The carriage of a sonar lift on a survey boat has two plates, 140 mm apart, welded to an upright 60 mm post; this is the upper one. Take the midpoint between the lift's two 30 mm rails as datum. The rails are at x = -150 and 150 and run in flanged polymer bushes of 34 mm outside diameter and 16 mm length. The post stands at y = 95, and the actuator's 46 mm tube must pass freely at the datum. At 8 knots the post pushes this plate with 2.7 kN along x. It works in a seawater shaft that reaches from x = -250 to 250 and from y = -205. Build ten a year.

The push at the post acts 95 mm off the rails' line, so each bush takes 1.35 kN along x and 2.7 × 95 / 300 = 0.86 kN across: 1.6 kN together. On a 30 x 16 mm bush that is 3.3 MPa, which polymer bears easily.

All of this lies in the plate's own plane, so a flat 10 mm plate of stainless 316, laser cut, is stiff enough without ribs. It is 360 mm wide at the rails and tapers to 70 mm beyond the post, following the load.

The post fits a 60.2 mm hole and is welded. A 54 mm window gives the actuator's tube 4 mm all round. The two 34 mm bush seats are reamed only after welding, in line with those of the lower plate, as the weld's pull would otherwise tilt them and jam the carriage.

CAD program (build123d, mm):

```python
"""Carriage top."""

from build123d import *

POOL_X = 2825
LIFT_Y = -95
GUIDE_D = 30
GUIDE_PITCH = 300
CARRIAGE_T = 10
POST_D = 60
GUIDE_BUSH_D = 34
BELOW = (Align.CENTER, Align.CENTER, Align.MAX)


def grid(place, dx, dy, nx=2, ny=2):
    return [place * Pos((i - (nx - 1) / 2) * dx, (j - (ny - 1) / 2) * dy) for i in range(nx) for j in range(ny)]


def lifted(places, z):
    return [p * Pos(0, 0, z) for p in places]


def holes(frame, places, d, depth=60, start=5):
    """Holes down the z axes of places, in the piece that stands at frame."""
    with Locations(*(frame.inverse() * p * Pos(0, 0, start) for p in places)):
        Cylinder(d / 2, depth + start, align=BELOW, mode=Mode.SUBTRACT)


LIFT = Pos(POOL_X, LIFT_Y)
GUIDES = grid(LIFT, GUIDE_PITCH, 0, 2, 1)
window = 54

half = GUIDE_PITCH / 2 + GUIDE_D
with BuildPart() as plate:
    with BuildSketch():
        Polygon((-half, -42), (half, -42), (half, 30), (35, 50 - LIFT_Y), (-35, 50 - LIFT_Y), (-half, 30), align=None)
        with Locations((0, -LIFT_Y)):
            Circle(POST_D / 2 + 0.1, mode=Mode.SUBTRACT)
        if window:
            Circle(window / 2, mode=Mode.SUBTRACT)
    extrude(amount=CARRIAGE_T)
    holes(LIFT, lifted(GUIDES, CARRIAGE_T), GUIDE_BUSH_D)

result = plate.part
```
